Inside an oil-filled track roller, two taper bearing inner rings have to be held apart on a 35 mm shaft while a bolt clamps the whole row with 19 kN. Their facing ends are 86.0 mm apart with bearings of nominal width, and usually about 0.4 mm more. A shim pack of 0.5 to 1.5 mm, 41 mm outside, sits at one end and is picked for each roller. For the first 4 mm from each ring, the bearing's cage needs the room outside about 42 mm. Oil fills the 55 mm chamber around the part. Yearly need: 4,000.

The shims do the fine setting, so every spacer can have one length. I make it 85.4 mm. The usual gap of about 86.4 mm then takes a 1 mm pack, the middle of the range, and nominal bearings take 0.6 mm.

It is S355 tube, 42 x 3 mm, sawn and turned at the ends. The 36 mm bore slides over the shaft with 0.5 mm of room all round. Each end tapers from 42 to 41 mm over 4 mm, to stay clear of the cage and match the shims. With the ring's chamfered bore, that leaves about 245 mm² in contact, so the clamp makes 19,000 / 245 = 78 MPa, which S355 carries without hardening. It runs in oil and needs no finish.

The part in CadQuery (millimetres):

```python
"""Spacer. Its ends taper to clear the bearings' cages"""

import cadquery as cq

BEARING_X = 43
ABUTMENT_R, CAGE_ROOM = 20.5, 4
SHIM_T = 0.6
SPACER_X, SPACER_R, SPACER_BORE_R = BEARING_X - SHIM_T / 2, 21, 18  # tube 42 x 3

end = [(SPACER_X, SPACER_BORE_R), (SPACER_X, ABUTMENT_R), (SPACER_X - CAGE_ROOM, SPACER_R)]
spacer = (
    cq.Workplane("XY")
    .polyline(end + [(-x, r) for x, r in reversed(end)])
    .close()
    .revolve(360, (0, 0, 0), (1, 0, 0))
)

result = spacer
```
